- Insulates a steel battery tray from the blocks standing in it, up to 280 V to earth, should a block leak or crack. V-0.
- Datum, mm: tray front y = 0, floor's upper face z = 0, middle x = 0.
- Tray: 200.08 wide inside, corner radius 1.0; its walls begin to lean inward at z 94.9.
- Three blocks abreast measure up to 198.9; they are 94 high and slide against the walls when loaded.
- A front wall ends at y 16. Steel rails begin on the side walls at y 486.
- The last block lies across, 152 wide, and may reach y 547.5. Steel cheeks stand beside it, inner faces at x ±77.6, lower edges 2.8 above the floor. A saddle covers the floor from y 550.
- 3,000 a year.

The walls leave 200.08 - 198.9 = 1.18 for two layers, so each may be 0.59 at most. I use 0.5 polycarbonate film in a V-0 grade, tough enough for blocks that are slid against it.

One piece covers the floor and both sides, so there is no seam along the lower corners. The sides stand 94 high, as high as a block, and end just below the point where the walls lean in. They stop at y 484, short of the rails.

From there only a tongue runs on to y 548.5 under the last block. It is 165.2 wide and so passes 5 beyond each cheek's inner face; the cheeks stand clear above it.

The outline is cut on a steel-rule die, a cheap tool for a shape without fine detail, and the two sides are folded hot to an inner radius of 1. Transfer tape holds it down.

The part in CadQuery (millimetres):

```python
"""Tray liner."""

import cadquery as cq

T = 1.21  # galvanised sheet
W = 202.5
INNER_W = W - 2 * T
PEG_D = 2
SIDE_PEGS = [(549, 33.5), (555, 58.5), (549, 83.5)]
PULL_PROUD = 9
PULL_DEEP = 25
PULL_Y = PULL_DEEP - PULL_PROUD
FILM, FILM_R, LINER_H = 0.5, 1, 94
CHEEK_X = 77.6
BULKHEAD_Y = (SIDE_PEGS[0][0] + PEG_D / 2, 581)
RAIL_Y = (486, 518)
LINER_Y, LINER_SIDE_END = (PULL_Y + 0.5, BULKHEAD_Y[0] - 1.5), RAIL_Y[0] - 2

LINER_TONGUE = CHEEK_X + 5  # half the width of the film under the tenth block

side_length = LINER_SIDE_END - LINER_Y[0]

inside = (
    cq.Workplane("XY", origin=(0, LINER_Y[0], FILM))
    .box(INNER_W - 2 * FILM, side_length, LINER_H, centered=(True, False, False))
    .edges("|Y and <Z")
    .fillet(FILM_R)
)

tongue = cq.Workplane("XY", origin=(0, LINER_SIDE_END, 0)).box(
    2 * LINER_TONGUE, LINER_Y[1] - LINER_SIDE_END, FILM, centered=(True, False, False)
)

liner = (
    cq.Workplane("XY", origin=(0, LINER_Y[0], 0))
    .box(INNER_W, side_length, LINER_H, centered=(True, False, False))
    .edges("|Y and <Z")
    .fillet(FILM_R + FILM)
    .cut(inside)
    .union(tongue)
)

result = liner
```
